A robot's elbow drive needs a motor shaft that spins at up to 4,500 rpm round a fixed-size cable tube of 34.9 mm outside. Counting back from the output face, it carries a seal lip of 42 mm (0 to 4 mm), the reducer's wave generator (43 mm bore, 12 to 16 mm, four M3 screws on 56 mm), a 50 mm bearing (23 to 30 mm), a 47 mm seal lip (30.5 to 36.5 mm), a 45 mm bearing (38 to 45 mm), a rotor of 44 mm bore (50.5 to 68.5 mm), a brake disc of 43 mm bore sliding on six flats 42 mm apart (76.5 to 92.6 mm) and an encoder ring of 42 mm bore (93.2 to 99.2 mm). The brake gives 5 N m, the most it must carry. Grease on one side of the seals, a dry motor on the other; 100 a year.

The cable tube, not the torque, sizes this shaft. A 37 mm bore clears the tube by 1 mm all round and leaves walls of about 2.5 mm, where 5 N m causes under 1 MPa.

From the front bearing back, every seat is smaller than the one before: 50, 47, 45, 44, 43 and 42 mm. Each part slides on from the rear without scraping another's seat or a seal's track. The two bearings, whose seats are 0.01 mm over their bores, are warmed first. The 47 mm seal needs help too: its lip must climb a 1 mm step with a 0.3 mm chamfer, so it goes on over a tapered sleeve. A shoulder stops each bearing, and a groove behind the rear one takes a lugless spiral retaining ring; a circlip's lugs would rub on the thin bearing's outer ring.

I turn it from 42CrMo4, which can be induction-hardened under the two seal lips, and grind the seats and tracks. A 62.6 mm flange, 6 mm thick, has four M3 threads for the wave generator. The rotor and encoder seats are 0.05 mm under their bores, for adhesive. Six shallow flats drive the brake disc and let it slide. The shaft is 99 mm long and starts 1 mm behind the output face.

CAD program (CadQuery, mm):

```python
"""Medium shaft."""

import math
import cadquery as cq

PILOT_PLAY = 0.06
WAVE_PLAY = 0.01
BOND_PLAY = 0.05
WAVE_ANGLES = range(45, 360, 90)
CIRCLIPS = {25: (1.2, 23.9, 1.3, 3), 35: (1.5, 33, 1.6, 3.3), 45: (1.75, 42.5, 1.85, 4), 60: (2, 57, 2.15, 5.1)}

# The output face of the joint drive is z = 0, and depths count backward from there
frame_l = 74
wave_l = 16
wave_web = 4
wave_pcd = 56
wave_screw = (3, 8)
flange_l = 6
shaft_d = 45
shaft_bore = 37
bearings = (("6810", 50, 65), ("6809", 45, 58))  # name, bore and outside of the front and of the rear one
bearing_w = 7
seal = (47, 58, 6)  # bore, outside, width; between the reducer and the motor
nose_seal = (42, 52, 4)  # between the reducer and the hollow of the shaft
stack = 18
brake_l = 18

front_bearing = wave_l + flange_l + 1
rear_bearing = front_bearing + bearing_w + seal[2] + 2
motor_front = rear_bearing + bearing_w
stack_front = (motor_front + frame_l - stack) / 2
journals = [bore + 0.01 for _, bore, _ in bearings]  # k5
wave_bore = nose_seal[0] + 1
flats_front = frame_l + 2
brake_back = frame_l + brake_l
NOSE_GAP = 1


def polar(pcd, angle):
    return pcd / 2 * math.cos(math.radians(angle)), pcd / 2 * math.sin(math.radians(angle))


def contour(*points):
    """A closed half section as (radius, z), from (diameter, z) or (diameter, z, chamfer)."""
    plain, out = [cq.Vector(p[0] / 2, p[1]) for p in points], []
    for k, (p, here) in enumerate(zip(points, plain)):
        beside = (plain[k - 1], plain[(k + 1) % len(plain)])
        out += [here + (other - here).normalized() * p[2] for other in beside] if len(p) > 2 else [here]
    return [(v.x, v.y) for v in out]


def clip_groove(d, z):
    """Root, outside and both flanks of the groove for a retaining ring that bears on the underside of z."""
    _, root, width, _ = CIRCLIPS[d]
    return root, d + 1, z - width, z


def shaft_section():
    """Seal track, pilot and flange for the wave generator, then a step each for front bearing, seal, rear bearing, rotor, brake hub and pole ring."""
    flange, web, end, d = wave_pcd + 2.2 * wave_screw[0], wave_web - wave_l, -brake_back - 8, shaft_d
    nose, pilot, track = nose_seal[0], wave_bore - WAVE_PLAY, seal[0]
    front, rear = journals
    shoulder, first = bearings[0][1] + 2.5, -front_bearing - bearing_w
    return contour((shaft_bore, -NOSE_GAP, 0.4), (nose, -NOSE_GAP, 0.5), (nose, web + 0.5), (pilot, web), (pilot, -wave_l), (flange, -wave_l, 0.3), (flange, 1 - front_bearing, 0.3),
                   (shoulder, 1 - front_bearing), (shoulder, -front_bearing), (front, -front_bearing), (front, first, 0.5), (track, first), (track, -rear_bearing, 0.3),
                   (rear, -rear_bearing), (rear, -stack_front + 0.5), (d - 1 - BOND_PLAY, -stack_front), (d - 1 - BOND_PLAY, -frame_l - 1), (d - 2 - PILOT_PLAY, -frame_l - 1.5),
                   (d - 2 - PILOT_PLAY, -brake_back - 0.5), (d - 3 - BOND_PLAY, -brake_back - 1), (d - 3 - BOND_PLAY, end, 0.5), (shaft_bore, end, 0.4))


shaft = cq.Workplane("XZ").polyline(shaft_section()).close().revolve(360, (0, 0), (0, 1))

root, outside, z0, z1 = clip_groove(shaft_d, -motor_front)
groove = cq.Workplane("XY").workplane(offset=z0).circle(outside / 2).circle(root / 2).extrude(z1 - z0)

# the six flats on which the brake's disc slides
brake_flats = (
    cq.Workplane("XY")
    .workplane(offset=-flats_front)
    .circle(shaft_d)
    .polygon(6, (shaft_d - 3) / math.cos(math.pi / 6))
    .extrude(-brake_l)
)

# wave generator screws
shaft_holes = (
    cq.Workplane("XY")
    .workplane(offset=-wave_l)
    .pushPoints([polar(wave_pcd, angle) for angle in WAVE_ANGLES])
    .circle(wave_screw[0] / 2)
    .extrude(-flange_l)
)

result = shaft.cut(groove).cut(brake_flats).cut(shaft_holes)
```
